A short upright slide needs its screw shielded from fingers and ink, with the carriage free to pass. Two lands, level with each other and 155 mm apart, carry the shield. The upper one is 9 mm deep and ends at a step, the lower is 8 mm deep. M3 threads lie 10 mm either side of the centreline, in rows 163 mm apart. The carriage's sides run 18 mm from the centreline; its bridge passes only 1 mm behind the lands, and the plate it carries 5 mm in front of them. On the plate's back, 16 mm to one side of the centreline, an M3 button head stands 1.65 mm nearer and passes over the shield's lower part. A finger may push on the middle with 10 N. We build 25 slides a year.

A push bends the shield towards the bridge, 1 mm behind. A flat strip 34 mm wide and 2.5 mm thick bends 0.3 mm under 10 N at mid-span (F L³ / 48 E I over 163 mm), so it doesn't touch. At 1.5 mm it would bend about 1.4 and rub.

The thickness also holds the countersinks, 1.9 mm deep, which keep the four screw heads out of the plate's way; 2.5 mm of air remains to the plate, and 0.85 mm to the button head on its back, the tightest gap. The strip is 172 mm long, from the step to the end of the lower land, and clears the carriage's sides by 1 mm. It has no other features, so it is cut by laser from 6061 sheet and countersunk.

The part in build123d (millimetres):

```python
"""Z cover, drawn flat: x runs down the slide from the upper land's lower edge, z forwards from the lands."""

from types import SimpleNamespace as Sizes
from build123d import *

CLEARANCE = {2: 2.4, 2.5: 2.9, 3: 3.4, 4: 4.5, 5: 5.5, 6: 6.6}
SUNK_HEAD = 2.24  # ISO 10642, times the thread
NEMA23 = Sizes(side=56.4, length=41, front=8, rear=14, bolts=47.14, hole=5.1, pilot=38.1, boss=1.6, shaft=6.35, reach=21, notch=4.6)
NEMA17 = Sizes(side=42.3, length=40, front=9, rear=7, bolts=31, hole=3.4, pilot=22, boss=2, shaft=5, reach=24, notch=0)
FIXED_BEARING = Sizes(bore=8, outside=19, width=6, ring=11.5)
Z_FIXED_BEARING = Sizes(bore=5, outside=14, width=5, ring=7.6)
XY = Sizes(name="XY", length=415, start=10, width=60, wall=23, inside=55, floor=6, axis=24, rails=(-17, 17), rail_length=403, rail_screw=8,
           housing=57, top=43, seat=43, bearing_wall=15, motor_wall=9, window=42, side_window=(8, 35), corner=4.2, pilot=34,
           housing_holes=[(-23, 17), (23, 17)], housing_screw=(4, 20), key_hole=8, dowels=[(-17, 3), (17, 3)],
           end_holes=[(-25, 3), (0, 7), (25, 3)], bumper=8, bumpers=[(-22, 31), (22, 31)], sensor_side=-1, sensor_lift=0,
           plate_holes=[(-23, 31), (23, 31), (-15, 5), (15, 5)], plate_t=10, plate_bore=26, plate_screw=12,
           cover_w=62, cover_t=3, cover_holes=12, cover_screw=8, motor=NEMA23, cap=26,
           bearing=FIXED_BEARING, retainer=33, retainer_bore=16, retainer_circle=26, retainer_angles=(0, 90, 180, 270),
           screw=10, lead=2, lock_pitch=1, lock_nut=(13, 6), journal=22, drive=6, drive_end=13, coupling=(20, 30),
           nut=18, nut_body=19, flange=(35, 22, 5), nut_circle=27, nut_screw=("Button", 4, 10),
           core=54, bridge=(24, 38), wings=(32, 43), table_top=49, block_seat=33.5, block_screw=20,
           thrust={"rated": 400, "peak": 700, "speed": 40})
ZS = Sizes(name="Z", length=155, start=11, width=40, wall=17, inside=27, floor=3, axis=22, rails=(0,), rail_length=143, rail_screw=6,
           housing=47, top=37, seat=32, bearing_wall=12, motor_wall=11, window=23, side_window=(7, 29), corner=2.7, pilot=26,
           housing_holes=[(-16.5, 12.5), (16.5, 12.5)], housing_screw=(3, 16), key_hole=4.5, dowels=[(-16.5, 4.5), (16.5, 4.5)],
           end_holes=[(-16.5, 12.5), (16.5, 12.5)], bumper=6, bumpers=[(-16, 27), (16, 27)], sensor_side=1, sensor_lift=1.2,
           plate_holes=[(-16.4, 26), (16.4, 26), (-7, 5), (7, 5)], plate_t=7, plate_bore=18, plate_screw=10,
           cover_w=34, cover_t=2.5, cover_holes=10, cover_screw=6, motor=NEMA17, cap=29.1,
           bearing=Z_FIXED_BEARING, retainer=25, retainer_bore=11, retainer_circle=19.5, retainer_angles=(0, 180),
           screw=8, lead=2, lock_pitch=0.5, lock_nut=(10, 5), journal=19, drive=4, drive_end=8, coupling=(14, 20),
           nut=14, nut_body=12, flange=(27, 18, 4), nut_circle=21, nut_screw=("Button", 3, 10),
           core=26, bridge=(18, 31), wings=(18, 28), table_top=37, block_seat=26.5, block_screw=16,
           thrust={"rated": 300, "peak": 500, "speed": 15})
COVER_LAP, END_PLATE_T, GROOVE_W, GROOVE_D = 9, 8, 5, 0.4
Z = Vector(0, 0, 1)
HIGH = (Align.CENTER, Align.CENTER, Align.MAX)
CUT = Mode.SUBTRACT


def entering(point, way):
    """The place of a hole's mouth or a screw's head: its -z points along way."""
    return Plane(Vector(point), z_dir=-Vector(way)).location


def slab(xs, ys, zs, mode=Mode.ADD):
    """A box between two values on each axis."""
    with Locations((min(xs), min(ys), min(zs))):
        Box(*(abs(b - a) for a, b in (xs, ys, zs)), align=Align.MIN, mode=mode)


def across(width):
    return -width / 2, width / 2


def rod(points, way, d, length, mode=Mode.ADD):
    with Locations(*[entering(p, way) for p in points]):
        Cylinder(d / 2, length, align=HIGH, mode=mode)


def drill(points, way, d, depth):
    rod(points, way, d, depth, CUT)


def cone(points, way, d, depth):
    """A countersink of 90 degrees."""
    with Locations(*[entering(p, way) for p in points]):
        Cone(d / 2 - depth, d / 2, depth, align=HIGH, mode=CUT)


def countersink(points, way, m, depth):
    drill(points, way, CLEARANCE[m], depth)
    cone(points, way, SUNK_HEAD * m, (SUNK_HEAD - 1) * m / 2)


def at_z(z, spots):
    return [(x, y, z) for x, y in spots]


def cover_holes(s, x):
    return [(x, -s.cover_holes), (x, s.cover_holes)]


def cover_screws(s):
    return cover_holes(s, -COVER_LAP / 2) + cover_holes(s, s.length + END_PLATE_T - COVER_LAP / 2)


s = ZS

length = (-COVER_LAP, s.length + END_PLATE_T)
with BuildPart() as strip:
    slab(length, across(s.cover_w), (0, s.cover_t))
    if s is XY:
        for y in across(2 * s.cover_holes):
            slab(length, (y - GROOVE_W / 2, y + GROOVE_W / 2), (s.cover_t - GROOVE_D, s.cover_t), CUT)
    countersink(at_z(s.cover_t, cover_screws(s)), -Z, 3, s.cover_t)

result = strip.part
```
